A fitter turns this needle to set how fast trapped air leaves an air cylinder at the end of its stroke, with up to 15 bar beneath it. It lives in a stepped hole, measured here from the cap's outer face: a retaining ring with a 4 mm hole for the key has its underside at 2.3 mm, a 6 mm sealing bore runs from 2.7 to 8.8 mm, an M5 × 0.5 thread to 16.6 mm, and a 4.5 mm chamber to 18 mm, where a 2.5 mm hole forms the seat. A 4.3 × 1 O-ring must seal and hold the setting over four turns, from shut to contact with the ring; 24,000 needles are needed a year.

Four turns of 0.5 mm are 2 mm of travel, so the top must lie at 4.3 mm when the needle is shut. With a cone of 15° a side, 1.6 mm across at its tip and closing on the 2.5 mm seat, that makes the needle 15.4 mm long.

It is turned from C360 brass, which cuts cleanly at this size, and nickel plated. The 2.5 mm hexagon is broached over a drilled start, and its key passes the ring's hole.

The O-ring groove is 4.4 mm in diameter. In the 6 mm bore this leaves 0.8 mm for a 1 mm cord, a squeeze of a fifth. The groove lies between 3.6 and 6.9 mm deep over the whole travel, always inside the sealing bore.

The thread is 6.6 mm long, so about 4.5 mm of full thread still holds when the needle is fully open. The air pushes with only 1.5 × 28 = 42 N.

The part in CadQuery (millimetres):

```python
"""Needle."""

import cadquery as cq
from math import cos, radians, tan

DRAFT = 1
EDGE = 0.3
RETAINER_DEPTH = 2.3
VALVE_THREAD_D = 5
VALVE_PITCH = 0.5
VALVE_DRILL_DEPTH = 18
SEAT_D = 2.5
DRILL_POINT = 140
NEEDLE_KEY, NEEDLE_KEY_DEPTH = 2.5, 2.2
NEEDLE_HEAD_D, NEEDLE_HEAD_L = 5.9, 3.8
NEEDLE_GROOVE_D, NEEDLE_GROOVE_W, NEEDLE_GROOVE_AT = 4.4, 1.3, 1.3
NEEDLE_RELIEF_D, NEEDLE_RELIEF_W, NEEDLE_THREAD_L = 4.3, 1.1, 6.6
NEEDLE_STEM_D, NEEDLE_TIP_D, NEEDLE_ANGLE = 3.2, 1.6, 15
NEEDLE_TURNS = 4
NEEDLE_THREAD_AT = NEEDLE_HEAD_L + NEEDLE_RELIEF_W
NEEDLE_TRAVEL = NEEDLE_TURNS * VALVE_PITCH
NEEDLE_SHUT = RETAINER_DEPTH + NEEDLE_TRAVEL
NEEDLE_L = VALVE_DRILL_DEPTH - NEEDLE_SHUT + (SEAT_D - NEEDLE_TIP_D) / 2 / tan(radians(NEEDLE_ANGLE))


def lean(length, angle=DRAFT):
    return length * tan(radians(angle))


def point_length(d):
    """Length of a drill's point."""
    return lean(d / 2, 90 - DRILL_POINT / 2)


def turned(*outline):
    """A solid of revolution about z, from its outline of (radius, z)."""
    return cq.Workplane("XZ").polyline(outline).close().revolve(360, (0, 0, 0), (0, 1, 0))


def needle_outline():
    """The needle as (radius, z), from its top at z = 0 to its tip."""
    head, groove, thread = NEEDLE_HEAD_D / 2, NEEDLE_GROOVE_AT, NEEDLE_THREAD_AT
    stem, cone = thread + NEEDLE_THREAD_L, NEEDLE_L - (NEEDLE_STEM_D - NEEDLE_TIP_D) / 2 / tan(radians(NEEDLE_ANGLE))
    return [(head - EDGE, 0), (head, EDGE), (head, groove), (NEEDLE_GROOVE_D / 2, groove),
            (NEEDLE_GROOVE_D / 2, groove + NEEDLE_GROOVE_W), (head, groove + NEEDLE_GROOVE_W), (head, thread - NEEDLE_RELIEF_W),
            (NEEDLE_RELIEF_D / 2, thread - NEEDLE_RELIEF_W), (NEEDLE_RELIEF_D / 2, thread), (VALVE_THREAD_D / 2, thread),
            (VALVE_THREAD_D / 2, stem - VALVE_PITCH), (VALVE_THREAD_D / 2 - VALVE_PITCH, stem), (NEEDLE_STEM_D / 2, stem),
            (NEEDLE_STEM_D / 2, cone), (NEEDLE_TIP_D / 2, NEEDLE_L)]


def make_needle():
    needle = turned((0, NEEDLE_KEY_DEPTH + EDGE + point_length(NEEDLE_KEY)), (NEEDLE_KEY / 2, NEEDLE_KEY_DEPTH + EDGE), (NEEDLE_KEY / 2, 0),
                    *needle_outline(), (0, NEEDLE_L))
    key = cq.Workplane("XY").polygon(6, (NEEDLE_KEY + 0.05) / cos(radians(30))).extrude(NEEDLE_KEY_DEPTH)
    return needle.cut(key)


result = make_needle()
```
